Buyers may leave some connections of a battery equalizer unused, and those bare ring terminals then hang near live battery posts. Each needs a cover that comes off by hand and can go back on.
- Datum: centre of the ring, x toward the lead.
- The ring is 12 mm across and 0.8 mm thick. Metal is bare from x = -6 to x = 10.5.
- From x = 10.5 an insulating collar covers the rest. It is 4.4 mm across there and about 6.4 mm at x = 17. Its axis lies 0.8 mm above the ring's mid-plane.
- A 12 mm test finger must not reach the ring.
- The cover must hold by itself in transit, in damp and acid mist.
- 240,000 a year.

Something that goes on and off by hand and holds without a catch should stretch, so this is a silicone tube, 31 mm long with a 0.9 mm wall. Silicone also stands damp and acid mist.

Over the ring it swells to 13.4 mm outside and 11.6 mm inside. The 12 mm ring stretches it by 0.4 mm and sits in the widest place, so it tends to stay there.

The tube runs from x = -14 to x = 17. In front, the ring lies 8 mm behind an opening of 9.2 x 6.6 mm, too small for a 12 mm finger to pass unless it is forced. Behind, the tube overlaps the collar by 6.5 mm, and its end rises 1 mm to follow the collar's higher axis.

Two mould halves close on a core pin. The cured sleeve is stripped off over the pin's swell, and the thin, even wall lets it stretch that far.

The model, in CadQuery:

```python
"""Sleeve. About the ring's middle: a soft oval tube that swells where it grips the ring."""

import cadquery as cq

SLEEVE_T = 0.9
SLEEVE = [(-14, 5.5, 4.2, 0), (-7, 5.8, 3.9, 0), (0, 6.7, 3.5, 0), (8, 5.8, 3.9, 0.5), (17, 5.5, 4.2, 1)]  # x, half width, half height, rise


def sleeve_form(inset):
    sections = [
        cq.Workplane("YZ", origin=(x, 0, rise)).ellipse(wide - inset, high - inset).val()
        for x, wide, high, rise in SLEEVE
    ]
    return cq.Workplane(obj=cq.Solid.makeLoft(sections))


sleeve = sleeve_form(0).cut(sleeve_form(SLEEVE_T))

result = sleeve
```
